A 12 mm stainless rod runs inside a control tube and together they form a parallelogram; at the tube's foot the rod must stay in the parallelogram's plane, yet be free to shift by up to 0.5 mm either way within it. The tube is 27.85 mm outside, its foot is bored to 24.5 mm for 20 mm, and a crank is clamped round its lowest 16 mm, located by an 8 mm pin that enters square to the plane at half that height and ends 7.9 mm from the axis. The rod slides past by about 2 mm either way, 12.5 times a second, with little side load; 20 a year are wanted.

Guiding in one direction and freedom in the other means a slot. It is 12.1 mm wide, which holds the rod to 0.1 mm, and 14.1 mm long, which gives it about 1 mm each way in the plane.

Fast, short strokes on stainless steel suit phosphor bronze. The piece is turned 0.025 mm over the tube's bore for a light press, and the slot is then milled through.

I make it 16 mm long, the height of the crank. The tube's wall is under 1.7 mm there, and the guide backs it up against the clamp. An 8.5 mm cross hole takes the nose of the crank's pin, which also stops the guide from turning or dropping out. The pin comes in on the slot's narrow side and ends almost 2 mm short of the rod's space.

The part in OpenSCAD (millimetres):

```openscad
// Rod guide. In the cyclic tube's foot. Its slot keeps the yaw rod in the parallelogram's plane.

$fn = 96;

PIN_NOSE_D = 8;
YAW_ROD_D = 12;
CYCLIC_SEAT = [24.5, 20];
CRANK_T = 16;
LIGHT_PRESS = 0.025;
edge = 0.5;
eps = 0.01;


// A turned disc with its outside corners chamfered.
module turning(d, length) {
    r = d / 2;
    rotate_extrude()
        polygon([
            [0, 0], [r - edge, 0], [r, edge],
            [r, length - edge], [r - edge, length], [0, length]
        ]);
}


module slot(centers, d) {
    hull()
        for (y = [-centers / 2, centers / 2])
            translate([0, y]) circle(d = d);
}


module rod_guide_hole() {
    translate([CYCLIC_SEAT[0] / 2 + 0.5, 0, CRANK_T / 2])
        rotate([0, -90, 0])
            cylinder(d = PIN_NOSE_D + 0.5, h = CYCLIC_SEAT[0] / 2 - 3 + 0.5);
}


difference() {
    turning(CYCLIC_SEAT[0] + LIGHT_PRESS, CRANK_T);
    translate([0, 0, -eps])
        linear_extrude(CRANK_T + 2 * eps)
            slot(2, YAW_ROD_D + 0.1);
    rod_guide_hole();
}
```
